- The part aims a small distance sensor at the floor, so that an indoor robot sees a stair edge in time.
- Datum: the middle of the sensor's front face; -y is the way it looks, z is up.
- Sensor: 30 wide, 12 high, 8 mm deep, 4 g. It must look 45° below level. Two 3.2 mm holes run through its depth, 21 mm apart. Its lead plugs into a 10 x 6 mm socket that stands out 3 mm from the middle of its back.
- Above: the underside of a 2 mm metal deck at z 47, with two 3.2 mm holes 21 mm apart, at y 9.5.
- A laser scanner looks past 17 mm below the datum; stay at least 10 mm above its plane.
- No load but vibration; the angle must not drift.
- 80 a year, all alike.

Only the angle matters here, so one solid block sets it: a seat cut at 45° and a flat top 47 mm above the sensor's face. A bent sheet bracket would depend on its bend angle and would need nuts. Printed PA12 takes tapping screws directly, and 80 a year do not pay for a mould.

The block is as wide as the sensor, 30 mm, and about 16 mm deep. A 12 mm slot, reaching 22 mm above the datum, runs through its lower part from front to back. The plug and its lead pass there, between two legs of 9 mm. The sensor's screws enter the middle of each leg.

All four pilot holes are 2.3 mm wide and 10 mm deep. A 16 mm screw through the 8 mm sensor bites 8 mm; a 9.5 mm screw through the deck bites 7.5 mm. The lowest edge lies above the datum, well clear of the scanner.

CAD program (CadQuery, mm):

```python
"""Floor sensor holder."""

import math
import cadquery as cq

SIDES = (1, -1)  # left, right
TAPPING_PILOT = 2.3
SHEET_T = 2
DECK_TOP = 255
FLOOR_SENSOR_SIZE, FLOOR_SENSOR_PITCH, FLOOR_SENSOR_AT = (30, 12, 8), 21, (138, 201, 206)  # one under each corner of the deck
FLOOR_SENSOR_DIP = 45
HOLDER_BACK, HOLDER_WAY, HOLDER_THREAD = 17, (12, 22), 10

SEAT_TILT = math.radians(90 + FLOOR_SENSOR_DIP)
SEAT_NORMAL = cq.Vector(0, -math.sin(SEAT_TILT), math.cos(SEAT_TILT))
HOLDER_SEAT = cq.Plane(origin=SEAT_NORMAL * -FLOOR_SENSOR_SIZE[2], xDir=(1, 0, 0), normal=SEAT_NORMAL)
FLOOR_SENSOR_HOLES = [(s * FLOOR_SENSOR_PITCH / 2, 0) for s in SIDES]
HOLDER_HOLES = [(s * FLOOR_SENSOR_PITCH / 2, HOLDER_BACK / 2 + 1) for s in SIDES]


def make_floor_sensor_holder():
    """It hangs under the deck, about the middle of its sensor's face, and aims it toward -y and down."""
    width, height, _ = FLOOR_SENSOR_SIZE
    (y0, z0), (y1, z1) = (HOLDER_SEAT.toWorldCoords((0, s * height / 2, 0)).toTuple()[1:] for s in SIDES)
    top = DECK_TOP - SHEET_T - FLOOR_SENSOR_AT[2]
    way = cq.Workplane("XY").box(HOLDER_WAY[0], 2 * HOLDER_BACK, HOLDER_WAY[1], centered=(True, True, False))
    return (
        cq.Workplane("YZ")
        .polyline([(y0, z0), (y1, z1), (HOLDER_BACK, z0), (HOLDER_BACK, top), (y0, top)])
        .close()
        .extrude(width / 2, both=True)
        .cut(way)  # for the lead's plug
        .copyWorkplane(cq.Workplane(HOLDER_SEAT))
        .pushPoints(FLOOR_SENSOR_HOLES)
        .hole(TAPPING_PILOT, HOLDER_THREAD)
        .copyWorkplane(cq.Workplane("XY", origin=(0, 0, top)))
        .pushPoints(HOLDER_HOLES)
        .hole(TAPPING_PILOT, HOLDER_THREAD)
    )


result = make_floor_sensor_holder()
```
